- One of three radial arms on the lid of a round underwater vehicle. People turn and lift the lid by them.
- Datum: hull axis and middle plane, in radius and height.
- Foot: stands on the lid's shell (aluminium 5052, 2.5 mm). The shell's outside has a 600 mm crown topping out at height 50, then a 20 mm edge about radius 140, height 12.85. The rim below that edge is bonded to acrylic and must stay free of obstruction.
- Tip: passes over a guard ring of 19 mm tube at radius 332, height 0, and slides along it as the lid twists 33°.
- Lock: an M3 screw rises from below at radius 349 to height 4.5; the piece under the tip ends at height -1.
- Load: a hand's 100 N at the tip, in any direction.
- Fresh water, 4 to 60 °C.
- 3 a year.

The arm is a flat profile, so it is laser cut from 10 mm aluminium 6061, which welds to the shell without a hole through the hull. It is anodised after welding. The laser leaves edges too sharp for hands that pull with 100 N. So those of the outline and the eye are broken by 0.5 mm before the arm is welded, and the outline's corners from heel to tip are rounded by 1 mm; the foot has its weld bevels instead.

It reaches from radius 117 to 354 and crests at height 55. A sideways 100 N at the tip bends it most beside the hull, where it is about 32 mm deep: 100 × 194 / 527 = 37 MPa, which aluminium softened by welding still bears.

The foot follows the crown and edge, and both its long edges are bevelled 1.5 mm for the weld. A 7 mm scallop at the heel keeps that weld off the rim.

Round the guard ring a notch of 11.5 mm radius leaves 2 mm to the tube, so the tip slides past it. The tip ends at height 1. A 5 mm hole, 5 mm deep, takes the lock screw's end by 3.5 mm, with 1 mm of play all round.

CAD program (build123d, mm):

```python
"""Upper arch."""

from math import asin, cos, degrees, radians, sin, tan
from build123d import *

HULL_R = 160
HULL_H = 100
CROWN_R, KNUCKLE_R = 600, 20
KNUCKLE_X = HULL_R - KNUCKLE_R
CROWN_Z = HULL_H / 2 - CROWN_R
CROWN_END = degrees(asin(KNUCKLE_X / (CROWN_R - KNUCKLE_R)))
KNUCKLE_Z = CROWN_Z + (CROWN_R - KNUCKLE_R) * cos(radians(CROWN_END))
GUARD_R, GUARD_D = 332, 19
BOSS_Z = -11
ARCH_T = 10
ARCH_TIP_SLOPE, ARCH_TIP_H = 11.2, 2
ARCH_CREST, ARCH_END, ARCH_WAIST = (205, 55), (354, 9), (240, 28)
ARCH_GAP, NOTCH_R, NOTCH_END = 1, GUARD_D / 2 + 2, 145  # tips over the middle plane; the notch ends at this angle round the tube
NOTCH_CORNER = 6
ARCH_EYE, ARCH_EYE_D = (217, 41), 4
ARCH_BEVEL = 1.5  # both edges of the foot, which is welded to its shell all round; the weld fills them
ARCH_HEEL = 7  # a scallop keeps that weld off the shell's rim
ARCH_BREAK, ARCH_CORNER = 0.5, 1  # for the hands that pull on it: edges broken, and the outline's corners rounded
LOCK_R = 349
LOCK_HOLE_D = 5
LOCK_HOLE = 5


def polar(r, angle):
    return r * cos(radians(angle)), r * sin(radians(angle))


def skin(slope, depth=0):
    """Radius and height of the upper shell at that slope, depth under its outside."""
    r, z, radius = (0, CROWN_Z, CROWN_R) if slope <= CROWN_END else (KNUCKLE_X, KNUCKLE_Z, KNUCKLE_R)
    return r + (radius - depth) * sin(radians(slope)), z + (radius - depth) * cos(radians(slope))


def blind_hole(d, depth):
    """A hole down from z = 0, with the drill's point under it."""
    return Solid.revolve(Face(Wire.make_polygon([(0, 0, 1), (d / 2, 0, 1), (d / 2, 0, -depth), (0, 0, -depth - d / 2 / tan(radians(59)))])), 360, Axis.Z)


ARCH_TIP = (skin(ARCH_TIP_SLOPE)[0], skin(ARCH_TIP_SLOPE)[1] + ARCH_TIP_H)
NOTCH_LIP = (GUARD_R + polar(NOTCH_R, NOTCH_END)[0], polar(NOTCH_R, NOTCH_END)[1])
ARCH_BACK = (ARCH_TIP, ARCH_CREST, ARCH_END)
ARCH_BELLY = (skin(90), ARCH_WAIST, NOTCH_LIP)


def arch_outline(lower):
    """An arch in radius and distance from the middle plane. The upper one's notch slides along the ring; lower=True, which is not used here, draws the piece under the tip."""
    with BuildSketch() as outline:
        with BuildLine():
            ThreePointArc(*ARCH_BACK)
            Polyline(ARCH_END, (ARCH_END[0], ARCH_GAP), (GUARD_R, ARCH_GAP), NOTCH_LIP)
            ThreePointArc(*ARCH_BELLY)
            ThreePointArc(skin(90), skin(45), skin(CROWN_END))
            RadiusArc(skin(ARCH_TIP_SLOPE), skin(CROWN_END), CROWN_R)
            Line(skin(ARCH_TIP_SLOPE), ARCH_TIP)
        make_face()
        with Locations((GUARD_R, 0)):
            if lower:
                RectangleRounded(2 * NOTCH_R, -2 * BOSS_Z, NOTCH_CORNER, mode=Mode.SUBTRACT)
            else:
                Circle(NOTCH_R, mode=Mode.SUBTRACT)
        with Locations(skin(90)):
            Circle(ARCH_HEEL, mode=Mode.SUBTRACT)
        if not lower:
            fillet([v for v in outline.vertices() if v.X > HULL_R], ARCH_CORNER)  # all but the foot's
        with Locations(ARCH_EYE):
            Circle(ARCH_EYE_D / 2, mode=Mode.SUBTRACT)
    return outline.sketch


def foot_edges(arch):
    return [edge for edge in arch.edges().filter_by(GeomType.CIRCLE) if round(edge.radius) in (CROWN_R, KNUCKLE_R)]


def broken_arch():
    """The arch with its edges broken all round; along the foot the deeper weld bevels take the breaks' place."""
    with BuildPart() as body:
        extrude(arch_outline(False), ARCH_T / 2, both=True)
        chamfer(body.edges().group_by(Axis.Z)[0] + body.edges().group_by(Axis.Z)[-1], ARCH_BREAK)
    return body.part


ARCH_LOCK = Pos(LOCK_R, ARCH_GAP) * Rot(90, 0, 0)

with BuildPart() as arch:
    extrude(arch_outline(False), ARCH_T / 2, both=True)
    chamfer(foot_edges(arch), ARCH_BEVEL)
    add(broken_arch(), mode=Mode.INTERSECT)  # breaks and bevels crowd each other at the foot's low end, so each is cut on its own body
    with Locations(ARCH_LOCK):
        add(blind_hole(LOCK_HOLE_D, LOCK_HOLE), mode=Mode.SUBTRACT)

result = arch.part
```
